An access opening in the sloping roof of an outdoor robot needs a removable lid.

- Opening: 30 × 44 mm with 5 mm corners, in flat 2 mm sheet.
- Four M3 threads round it, on a rectangle of 42 × 60 mm about the same centre, the longer sides parallel.
- A flat rubber seal lies between lid and roof, squeezed from 1 to 0.8 mm by the screws.
- No load beyond the seal's pressure and an occasional hand.
- Rain, sun and knocks. It must come off with one hex key and leave no sharp edge.
- Yearly need: 25.

What matters here is staying flat between screws up to 60 mm apart, so that the seal is pressed all round. A plain 2 mm plate of 5052-H32 is as stiff as the roof beneath it, but with a seal of solid rubber that is not enough. Squeezing it by a fifth takes about 0.6 MPa, or 14.4 N per mm of length on the two 12 mm laps. Over 60 mm that load would bow the lid (I = 54 × 2³ / 12 = 36 mm⁴) by 5 × 14.4 × 60⁴ / (384 × 70 000 × 36) = 0.96 mm, against a squeeze of only 0.2, so the seal would go slack midway along the long sides and rain could get in. A stiffer lid alone would not cure that, since the roof bows too.

So the seal's designer is asked for soft closed-cell EPDM foam in place of the 1 mm rubber, 2 mm thick and squeezed to 1, with a 7 mm hole at each screw for two M3 washers of 0.5 mm. The washers stop the lid at 1 mm; without them the screws could crush the foam flat at the corners. At about 0.1 MPa the lid then bows by 0.16 mm; as much again in the roof still leaves over 0.6 mm of squeeze. With that seal the plain plate needs no folded rim.

The outline is 54 × 72 mm. That laps the opening by 12 mm on the long sides and 14 on the short ones, and leaves 6 mm from each screw's centre to the edge. The 3.4 mm holes give an M3 screw enough play to find all four threads.

Corners are rounded to 3 mm. The plate is laser-cut, tumbled to take the burr off every edge, and powder coated black. There is nothing to bend, so left and right, top and bottom are the same and it cannot be fitted wrongly.

The part in CadQuery (millimetres):

```python
"""Hatch."""

import cadquery as cq

CLEAR = {3: 3.4, 4: 4.5, 5: 5.5, 8: 9}  # clearance holes, ISO 273 medium
HATCH_SIZE = (54, 72)
HATCH_T = 2
HATCH_SCREWS = (42, 60)

hatch = (
    cq.Workplane("XY")
    .box(*HATCH_SIZE, HATCH_T, centered=(True, True, False))
    .edges("|Z")
    .fillet(3)
    .faces(">Z")
    .workplane(origin=(0, 0, HATCH_T))
    .rarray(*HATCH_SCREWS, 2, 2)
    .hole(CLEAR[3])
)

result = hatch
```
